- Job: carries a bench robot arm of about 26 kg and fixes it to a bench plate. 300 a year.
- Datum: the bench surface and the arm's upright axis.
- Bench: M10 bolts on a 132 mm square; two 6 mm pins 130 mm apart on the centre line at 0° and 180°. The plate is 190 mm square.
- Above: a tubular pedestal, 162 mm outside and 148 mm inside, stands 12 mm above the bench. A 3 mm pin at 0° on a 155 mm circle sets its angle and enters it by 4 mm.
- Four M8 × 140 bolts on a 130 mm circle, at 45° to the centre line, run up from below into threads that begin 135 mm above the bench.
- A motor's round end, 56 mm across, hangs to 12 mm above the bench.
- Load in a crash: 250 N m, tipping or twisting.
- Coolant drips that get inside must run out.

Tipping puts 250 / (2 × 0.132) = 950 N on each of two bench bolts, so a plain 12 mm plate is enough. I mill it from 6061-T6, 165 mm square, which leaves 16.5 mm from each bolt's centre to the edge.

A boss of 147.9 mm, 4 mm high, centres the pedestal. The M8 heads sink 8.5 mm into the underside, half a millimetre below flush, with 7.5 mm of metal left above them.

The motor's end needs air, so a 70 mm pocket goes down to 8 mm above the bench: 4 mm clear below the motor and 7 mm round it. The pocket would hold liquid. A 5 mm hole drains it into a groove 8 mm wide and 2 mm deep, which runs under the foot to the rear edge.

The pedestal's pin is pressed in 6 mm deep. The bench pins slide into holes 8 mm deep.

The model, in CadQuery:

```python
"""Foot."""

import cadquery as cq

CLEARANCE = {2: 2.4, 3: 3.4, 4: 4.5, 5: 5.5, 6: 6.6, 8: 9, 10: 11}  # ISO 273, medium
WIDE_PLAY = 0.1
PRESS, SLIP = -0.02, 0.02  # reamed under for a pin that stays, over for one that locates
LEAD = 0.5  # lead-in chamfer
DOWEL_SET = 6
DOWEL_HOLE = DOWEL_SET + 1
FOOT_SIDE, FOOT_T, FOOT_CORNER, FOOT_CHAMFER = 165, 12, 8, 1
FLOOR_PITCH, FLOOR_BOLT = 132, 10
FOOT_BOSS, FOOT_POCKET, FOOT_POCKET_FLOOR = 4, 70, 8  # pilot, and room for the motor's encoder
DRAIN_D, DRAIN_Y, DRAIN_W, DRAIN_DEPTH = 5, 25, 8, 2  # from the pocket, and under the foot to its rear edge
BENCH_DOWEL, BENCH_DOWEL_PCD, BENCH_DOWEL_DEPTH = 6, 130, 8  # put the robot back in its place on the bench
PEDESTAL_SEAT = 148
TIE_BOLT, TIE_BOLT_PCD = 8, 130  # draw foot and pedestal up against the part that holds their threads
TIE_BORE, TIE_SINK = 15, 8.5
FOOT_DOWEL, FOOT_DOWEL_PCD = 3, 155

# plate
foot = (
    cq.Workplane("XY")
    .rect(FOOT_SIDE, FOOT_SIDE)
    .extrude(FOOT_T)
    .edges("|Z")
    .fillet(FOOT_CORNER)
    .faces(">Z")
    .edges()
    .chamfer(FOOT_CHAMFER)
)
foot = (
    foot.faces(">Z")
    .workplane(origin=(0, 0, 0))
    .rarray(FLOOR_PITCH, FLOOR_PITCH, 2, 2)
    .hole(CLEARANCE[FLOOR_BOLT])
)
foot = (
    foot.faces(">Z")
    .workplane(origin=(0, 0, 0))
    .pushPoints([(FOOT_DOWEL_PCD / 2, 0)])
    .hole(FOOT_DOWEL + PRESS, DOWEL_HOLE)
)

# pilot boss and pocket
foot = (
    foot.faces(">Z")
    .workplane(origin=(0, 0, 0))
    .circle((PEDESTAL_SEAT - WIDE_PLAY) / 2)
    .extrude(FOOT_BOSS)
    .faces(">Z")
    .edges()
    .chamfer(LEAD)
)
foot = (
    foot.faces(">Z")
    .workplane(origin=(0, 0, 0))
    .hole(FOOT_POCKET, FOOT_T + FOOT_BOSS - FOOT_POCKET_FLOOR)
)

# tie bolts and bench dowels, from below
foot = (
    foot.faces("<Z")
    .workplane(origin=(0, 0, 0))
    .polarArray(TIE_BOLT_PCD / 2, 45, 360, 4)
    .cboreHole(CLEARANCE[TIE_BOLT], TIE_BORE, TIE_SINK)
)
foot = (
    foot.faces("<Z")
    .workplane(origin=(0, 0, 0))
    .polarArray(BENCH_DOWEL_PCD / 2, 0, 360, 2)
    .hole(BENCH_DOWEL + SLIP, BENCH_DOWEL_DEPTH)
)

# drain
drain = cq.Workplane("XY").center(0, DRAIN_Y).circle(DRAIN_D / 2).extrude(FOOT_POCKET_FLOOR)
groove = (
    cq.Workplane("XY")
    .center(0, FOOT_SIDE / 2)
    .slot2D(FOOT_SIDE - 2 * DRAIN_Y + DRAIN_W, DRAIN_W, 90)
    .extrude(DRAIN_DEPTH)
)

result = foot.cut(drain).cut(groove)
```
